The drive-end shield closes a 5.5 kW motor, carries its main bearing and bolts to the driven machine. Datum: the shaft's shoulder, z = 0, z rearward; mm.
- Machine: flange FT130, 160 across, face at z 0; spigot 110 j6 x 3.5; four M8 on a 130 circle, 45° from vertical.
- Housing: face at z 52, register 177 x 6 deep; four M6 on radius 99, from the top.
- Bearing: 72 across, z 15 to 32, up to 60 K warmer in use; 1,500 N across.
- Bearing cap, behind it: two M5 at radius 45, at the sides, screwed from outside with sealing washers; 600 N thrust.
- Shaft 35, with a circlip 46 across turning before the bearing.
- V-ring, 43 across: rubs at z 8.
- Winding head: 156 across, from z 42.
- IP55; 30,000 yearly.

Heat decides the material. Warmed by 60 K, a 72 mm aluminium seat would grow about 72 x 60 x 0.00001 = 0.04 mm more than the bearing ring and let it creep. Cast iron grows much like the ring. The shield is sand-cast with 2 mm of stock, and the bearing seat and housing spigot are turned in one chucking to keep them concentric.

The seat's shoulder at z 15 stops the outer ring. The hub ends at z 31.8, so the ring stands 0.2 mm proud and the cap clamps it. In front of the bearing, a relief 3 mm deep gives the circlip room to turn.

Outside, an annular recess with its floor 11 mm behind the mating face takes the cap screws' heads. The V-ring runs in a recess of its own, 47 mm across, and the shaft passes with 0.3 mm all round.

The M8 holes are blind, with 13 mm of thread and about 5 mm of iron behind the drill's tip, so no water gets in there. Four lugs, 18 mm thick, take the housing screws.

The part in CadQuery (millimetres):

```python
"""Flange shield."""

from math import radians, tan
import cadquery as cq

MIDDLE = 150
DRAFT = 1.5
SAND_STOCK = 2
EDGE_BREAK = 0.5
PITCH = {4: 0.7, 5: 0.8, 6: 1, 8: 1.25, 20: 1.5, 25: 1.5}
CLEAR = {4: 4.5, 5: 5.5, 6: 6.6}
FRAME_L = 196
BARREL_R = 93
FRONT = MIDDLE - FRAME_L / 2
REGISTER_R = 88.5
REGISTER_L = 5
REGISTER_PLAY = 0.02
BOLT_R = 99
LUG_R = 106
LUG_W = 14
LUG_L = 18
LUG_TIP = [(LUG_R - EDGE_BREAK, 0), (LUG_R + 2, -EDGE_BREAK - 2)]  # its chamfer, (r, z) from the turned face
FLANGE_R, FACE_R, SPIGOT_R, SPIGOT_H, FLANGE_HOLES_R, FLANGE_THREAD = 80, 76.5, 55, 3.5, 65, 13
RIM_STEP, HUB_FACE, RECESS_R, RECESS_FLOOR = 2, 2.5, 52, 11
SKIRT_R, SHAFT_GAP = 83.5, 0.3
CAP_SCREWS_R, CAP_SPOT, CAP_SEAT = 45, 11, RECESS_FLOOR + SAND_STOCK  # spot faces for the sealing washers
BEARING_DE = (35, 72, 17)
DE_AT = 15
SEAL_DE = 8
SEAL_RECESS_R = 23.5
RING_RELIEF_R = 31
RING_RELIEF = 1.5
CLIP_ROOM = 3
CAP_GAP = 0.2
SWING_R, HUB_R, FIT_R = 116, 53, REGISTER_R - REGISTER_PLAY / 2
DE_HUB = DE_AT + BEARING_DE[2] - CAP_GAP
DE_R, DE_BORE = BEARING_DE[1] / 2, BEARING_DE[0] / 2 + SHAFT_GAP
FLANGE_FACE = [(SPIGOT_R - 0.5, -SPIGOT_H), (SPIGOT_R, 0.5 - SPIGOT_H), (SPIGOT_R, 0), (FACE_R - EDGE_BREAK, 0), (FACE_R, EDGE_BREAK),
               (FACE_R, RIM_STEP), (FLANGE_R - EDGE_BREAK, RIM_STEP), (FLANGE_R + 1, RIM_STEP + EDGE_BREAK + 1)]
RECESS_MOUTH = [(RECESS_R + EDGE_BREAK, -SPIGOT_H), (RECESS_R - 1, EDGE_BREAK + 1 - SPIGOT_H)]
DE_LUGS = [(BARREL_R, RIM_STEP), *[(r, FRONT - LUG_L - z) for r, z in [(BARREL_R, 0), *LUG_TIP, (SWING_R, LUG_TIP[1][1])]]]
SEAL_RECESS = [(SEAL_RECESS_R + EDGE_BREAK + 1, HUB_FACE - 1), (SEAL_RECESS_R, HUB_FACE + EDGE_BREAK), (SEAL_RECESS_R, SEAL_DE)]
NDE_SPIGOT = [(FIT_R - 0.5, -REGISTER_L), (FIT_R, 0.5 - REGISTER_L), (FIT_R, 0), (SWING_R, 0)]
DE_SPIGOT = [(r, FRONT - z) for r, z in NDE_SPIGOT]
DE_SEAT = [(HUB_R, DE_HUB), (DE_R + 0.5, DE_HUB), (DE_R, DE_HUB - 1), (DE_R, DE_AT), (RING_RELIEF_R, DE_AT),
           (RING_RELIEF_R, DE_AT - CLIP_ROOM), (DE_BORE, DE_AT - CLIP_ROOM), (DE_BORE, SEAL_DE)]


def outline(*corners):
    """A face through corners (u, v) or (u, v, radius)."""
    face = cq.Sketch().polygon([c[:2] for c in corners + corners[:1]])
    for u, v, radius in (c for c in corners if len(c) == 3):
        face = face.vertices(cq.selectors.NearestToPointSelector((u, v, 0))).fillet(radius).reset()
    return face


def turned(*corners):
    """The outline (r, z) revolved about Z."""
    return cq.Workplane("XZ").placeSketch(outline(*corners)).revolve(360, (0, 0, 0), (0, 1, 0))


def tapped(d, depth):
    """The room of a blind thread up from z = 0, chamfered at the mouth and drilled two pitches deeper."""
    core, floor = (d - PITCH[d]) / 2, depth + 2 * PITCH[d]
    return turned((0, 0), (d / 2 + EDGE_BREAK, 0), (d / 2, EDGE_BREAK), (d / 2, depth), (core, depth), (core, floor),
                  (0, floor + core * tan(radians(20))))


def shield_lug(top):
    return outline((SKIRT_R + 3, -LUG_W / 2 - 3), (top, -LUG_W / 2 - 0.5, 3), (top, LUG_W / 2 + 0.5, 3), (SKIRT_R + 3, LUG_W / 2 + 3))


def flange_shield_casting():
    s, hub_end, seat = SAND_STOCK, DE_AT + BEARING_DE[2] + SAND_STOCK, BEARING_DE[1] / 2 - SAND_STOCK
    bore, floor = BEARING_DE[0] / 2 - s, DE_AT - RING_RELIEF + s + 1
    shield = turned((bore, HUB_FACE), (37, HUB_FACE, 2), (38.5, RECESS_FLOOR, 1.5), (51, RECESS_FLOOR, 1.5), (RECESS_R, -SPIGOT_H - s),
                    (SPIGOT_R + s, -SPIGOT_H - s), (SPIGOT_R + s + 0.5, -s, 2), (FLANGE_R - 0.3, -s), (FLANGE_R + 0.2, 13, 2),
                    (BARREL_R - 1, 19, 5), (BARREL_R, FRONT + s), (REGISTER_R + s + 0.3, FRONT + s), (REGISTER_R + s, FRONT + REGISTER_L + s),
                    (SKIRT_R + 0.5, FRONT + REGISTER_L + s), (SKIRT_R - 1, 22, 6), (59, 22, 4), (54, 18, 4), (44, 18, 3),
                    (43, hub_end), (seat, hub_end), (seat - 0.6, floor, 2), (bore - 0.5, floor))
    lug = (cq.Workplane("XY", origin=(0, 0, FRONT + s))
           .placeSketch(shield_lug(LUG_R + 0.5))
           .extrude(-LUG_L - 2 * s, taper=DRAFT))
    for angle in (0, 90, 180, 270):
        shield = shield.union(lug.rotate((0, 0, 0), (0, 0, 1), angle))
    for x in (CAP_SCREWS_R, -CAP_SCREWS_R):
        boss = cq.Solid.makeCone(7.5, 6.5, 17, cq.Vector(x, 0, hub_end - 17), cq.Vector(0, 0, 1))
        shield = shield.union(cq.Workplane(obj=boss))
    return shield


shield = flange_shield_casting().intersect(
    turned(*FLANGE_FACE, *DE_LUGS, *DE_SPIGOT[::-1], (HUB_R, FRONT + REGISTER_L), *DE_SEAT, *SEAL_RECESS[::-1],
           *RECESS_MOUTH[::-1]))

thread = tapped(8, FLANGE_THREAD).translate((FLANGE_HOLES_R, 0, 0))
for angle in (45, 135, 225, 315):
    shield = shield.cut(thread.rotate((0, 0, 0), (0, 0, 1), angle))

# cap screws, from the flange side
shield = (shield.copyWorkplane(cq.Workplane("YX"))
          .pushPoints([(0, CAP_SCREWS_R), (0, -CAP_SCREWS_R)])
          .cboreHole(CLEAR[5], CAP_SPOT, CAP_SEAT))

shield = (shield.copyWorkplane(cq.Workplane("XY", origin=(0, 0, FRONT)))
          .polarArray(BOLT_R, 0, 360, 4)
          .hole(CLEAR[6]))

result = shield
```
